Under the heated chamber of a laboratory plate reader lies a 390 mm wide metal deck with two foil heaters on its underside. This part keeps their heat from escaping downwards.

- Make 400 a year.
- Deck at 55 °C over air at 20 °C; bare metal loses about 10 W/m²K. A fault may bring 80 °C.
- Positions: x from the deck's centreline, y from its front edge.
- Heaters: 130 mm wide, 80 mm deep, centred at (-20, 175) and (115, 175). Their leads drop at (42, 195) and (177, 195).
- Cable grommet at (-106, 193), with a 22 mm rim below the deck.
- In front, filter housings reach back to y = 121 and up to 1 mm below the deck. A 16 mm post stands at (185, 121).
- Behind, a sensor's screw head, 5.5 mm wide and 3 mm high, sits under the deck at (-40, 304), and a motor begins at y = 306.
- The part is glued to the underside of the deck, over the heaters.

The obstacles at front and back decide how much of the deck can be covered. The filter housings leave only 1 mm under the deck, so no useful insulation fits above them. The sheet therefore starts at y = 132, 3 mm behind the post and 3 mm ahead of the heaters, and ends at y = 299, 2 mm before the screw head and 7 mm before the motor. Across, it is 380 mm wide, 5 mm inside each deck edge.

It is 10 mm foam. At 0.04 W/mK the loss is 1/(0.010/0.04 + 1/10) = 2.9 W/m²K. Over 0.063 m² and 35 K that is 6 W, against 22 W for bare metal. The grade and the glue must stand 80 °C.

A 26 mm hole leaves 2 mm around the grommet's rim, and two 14 mm holes let the heater leads out without a lump under the foam.

The part is one flat outline with three holes, so it is die-cut from sheet.

The part in CadQuery (millimetres):

```python
"""Deck blanket. Its top face meets the deck; y = 0 lies 29 mm behind the deck's front edge."""

import cadquery as cq

DECK_HALF = 195
HEATER_TAB = (20, 62)
LOW_HEATER_X = (-20, 115)
LOW_HEATER_Y = 146
BLANKET = 10
Y_DRIVE = 300
FLEX_X = -106
FLEX_ENTRY_Y = 164
BAY_Y = -12
BAY_DEPTH = 104

HEATERS = [(x, LOW_HEATER_Y) for x in LOW_HEATER_X]  # their centres


def box(x0, x1, y0, y1, z0, z1, r):
    """A block between those planes, its upright corners rounded by r."""
    return (
        cq.Workplane("XY", origin=(x0, y0, z0))
        .box(x1 - x0, y1 - y0, z1 - z0, centered=False)
        .edges("|Z")
        .fillet(r)
    )


def holes(points, d, depth):
    return cq.Workplane("XY").pushPoints(points).circle(d / 2).extrude(depth)


blanket = (
    box(5 - DECK_HALF, DECK_HALF - 5, BAY_Y + BAY_DEPTH + 11, Y_DRIVE - 30, 0, BLANKET, 5)
    .cut(holes([(FLEX_X, FLEX_ENTRY_Y)], 26, BLANKET))
    .cut(holes([(x + HEATER_TAB[1], y + HEATER_TAB[0]) for x, y in HEATERS], 14, BLANKET))
)

result = blanket
```
